- Drives the rear axle of a small solar toy car, at 1.6 to 1 from a smaller gear.
- Mating gear: 25 teeth, module 1, pressure angle 20°, addendum 1.1, dedendum 1.4, 4.5 mm wide, teeth thinned by 0.13 mm. It lies 32.8 mm from the axle, and this distance can vary by 0.3 mm either way.
- Hub: a steel collar 10 mm across against the outer face, with a knurled spigot 6 mm across and 4.5 mm long that reaches through the gear.
- The inner face runs lightly against a plastic boss 7.6 mm across.
- The floor is 25 mm below the axle.
- Torque up to 15 mN m, about 110 rpm, no regular oiling, 5 to 60 °C.
- Quantity: 10,000 a year.

A ratio of 1.6 against 25 teeth gives 40 teeth. The tip radius is 21.1 mm, which leaves 3.9 mm to the floor. The teeth copy the mate's deep form. At the widest centres, 33.1 mm, the contact ratio is still about 1.25.

The load is small: 15 mN m at 20 mm radius is 0.75 N. Dry running matters more, so the gear is moulded in acetal, which slides well without oil.

Even walls keep a moulded gear round. Both faces are sunk by 1.3 mm, which leaves a web of 1.9 mm. The rim is 2.1 mm thick under the teeth, and the boss wall is about 1.8 mm. Four holes of 6.5 mm lighten the web.

The bore is 5.92 mm, so the knurl bites with 0.08 mm of interference. The gear is as wide as the spigot is long, 4.5 mm, and its boss stays level with the rim to run against the plastic boss.

The part in FreeCAD (millimetres):

```python
"""Axle gear."""

from math import acos, cos, degrees, pi, radians, sin, tan

import FreeCAD as App
import Part
from FreeCAD import Vector

GEAR_SPIGOT_D = 6
MODULE = 1
AXLE_TEETH = 40
GEAR_W = 4.5
BACKLASH = 0.26
PRESSURE_ANGLE = 20
ADDENDUM = 1.1
DEDENDUM = 1.4
GEAR_WEB, GEAR_BOSS_D = 1.9, 9.6
AXLE_RECESS_D, AXLE_WEB_HOLE, AXLE_WEB_R = 33, 6.5, 11.3
PRESS = 0.08  # interference of a knurl or bush in plastic


def polar(radius, angle):
    return Vector(radius * cos(radians(angle)), radius * sin(radians(angle)), 0)


def toothed(module, teeth, backlash, shift=0.0, addendum=1.0, dedendum=1.25):
    """An involute spur gear's outline, with a tooth on +x."""
    pitch_r, angle = module * teeth / 2, radians(PRESSURE_ANGLE)
    base, tip, root = pitch_r * cos(angle), pitch_r + module * (addendum + shift), pitch_r - module * (dedendum - shift)
    thickness = module * (pi / 2 + 2 * shift * tan(angle)) - backlash / 2

    def flank(radius, way, turn=0):
        roll = acos(min(base / radius, 1))
        return polar(radius, turn + way * degrees(thickness / 2 / pitch_r + tan(angle) - angle - tan(roll) + roll))

    foot = base if base > root + 0.2 * module else root
    edges = []
    for i in range(teeth):
        turn, following = 360 / teeth * i, 360 / teeth * ((i + 1) % teeth)
        if foot > root:
            edges.append(Part.LineSegment(flank(root, -1, turn), flank(foot, -1, turn)).toShape())
        edges.append(Part.Arc(*(flank(radius, -1, turn) for radius in (foot, (foot + tip) / 2, tip))).toShape())
        edges.append(Part.LineSegment(flank(tip, -1, turn), flank(tip, 1, turn)).toShape())
        edges.append(Part.Arc(*(flank(radius, 1, turn) for radius in (tip, (foot + tip) / 2, foot))).toShape())
        if foot > root:
            edges.append(Part.LineSegment(flank(foot, 1, turn), flank(root, 1, turn)).toShape())
        edges.append(Part.LineSegment(flank(root, 1, turn), flank(root, -1, following)).toShape())
    return Part.Face(Part.Wire(edges))


def blue_gear(teeth, recess_d, hole_d, hole_r):
    """Outer face on z = 0, with a sunk web and four holes in it."""
    depth = (GEAR_W - GEAR_WEB) / 2
    gear = toothed(MODULE, teeth, BACKLASH, 0, ADDENDUM, DEDENDUM).extrude(Vector(0, 0, GEAR_W))
    for face, floor in ((0, depth), (GEAR_W, GEAR_W - depth)):
        points = [
            Vector(GEAR_BOSS_D / 2, 0, face),
            Vector(recess_d / 2, 0, face),
            Vector(recess_d / 2 - 0.2, 0, floor),
            Vector(GEAR_BOSS_D / 2 + 0.2, 0, floor),
        ]
        profile = Part.Face(Part.makePolygon(points + points[:1]))
        gear = gear.cut(profile.revolve(Vector(0, 0, 0), Vector(0, 0, 1), 360))
    for angle in (0, 90, 180, 270):
        gear = gear.cut(Part.makeCylinder(hole_d / 2, GEAR_W + 2, polar(hole_r, angle) - Vector(0, 0, 1)))
    return gear


gear = blue_gear(AXLE_TEETH, AXLE_RECESS_D, AXLE_WEB_HOLE, AXLE_WEB_R)
gear = gear.cut(Part.makeCylinder((GEAR_SPIGOT_D - PRESS) / 2, GEAR_W + 2, Vector(0, 0, -1)))

result = gear
Part.show(result)
```
